Fitters reach the cable clamps inside a robot's lower arm through two openings of about 108 by 138 mm, each of which needs a removable cover against swarf and splashes. Round each opening lies a flat cast rim, 149 by 179 mm outside with 13.5 mm corners, and it has four M6 threads at 130 by 160 mm centres; the cover carries no load beyond a hand or a knee. The yearly requirement is 2,000.

Nothing here asks for more than a flat plate, so the cover is laser cut from 3 mm DC01 sheet. At that thickness it stays flat between screws 160 mm apart without a folded edge, and no bending tool is needed.

It measures 148 by 178 mm with 12 mm corners. That keeps its edge just inside the rim, by 0.5 mm along the sides and less at the corners, so that on a true casting nothing overhangs where a sleeve or cable could catch.

Four 6.6 mm holes match the threads and give the screws some play. The blanks are tumbled to take off the burr, then powder coated against coolant. There is no gasket: the cover keeps out swarf and splashes, but isn't meant to be watertight.

CAD program (FreeCAD, mm):

```python
"""Arm cover."""

import FreeCAD as App
import Part
from FreeCAD import Vector

COVER_SHEET = 3
CLEAR = {3: 3.4, 4: 4.5, 5: 5.5, 6: 6.6, 8: 9, 10: 11, 12: 13.5, 16: 17.5, 20: 24}
HATCH = dict(wide=110, high=140, rim=20, screw=6)
HATCH_SCREWS = (HATCH["wide"] + HATCH["rim"], HATCH["high"] + HATCH["rim"])

width = HATCH["wide"] + 2 * HATCH["rim"] - 2
height = HATCH["high"] + 2 * HATCH["rim"] - 2

cover = Part.makeBox(width, height, COVER_SHEET, Vector(-width / 2, -height / 2, 0))
corners = [e for e in cover.Edges if abs(e.BoundBox.ZLength - COVER_SHEET) < 0.01]
cover = cover.makeFillet(12, corners)

holes = [
    Part.makeCylinder(
        CLEAR[HATCH["screw"]] / 2,
        COVER_SHEET + 2,
        Vector(sx * HATCH_SCREWS[0] / 2, sy * HATCH_SCREWS[1] / 2, -1),
    )
    for sx in (-1, 1)
    for sy in (-1, 1)
]
cover = cover.cut(holes)

result = cover
Part.show(result)
```
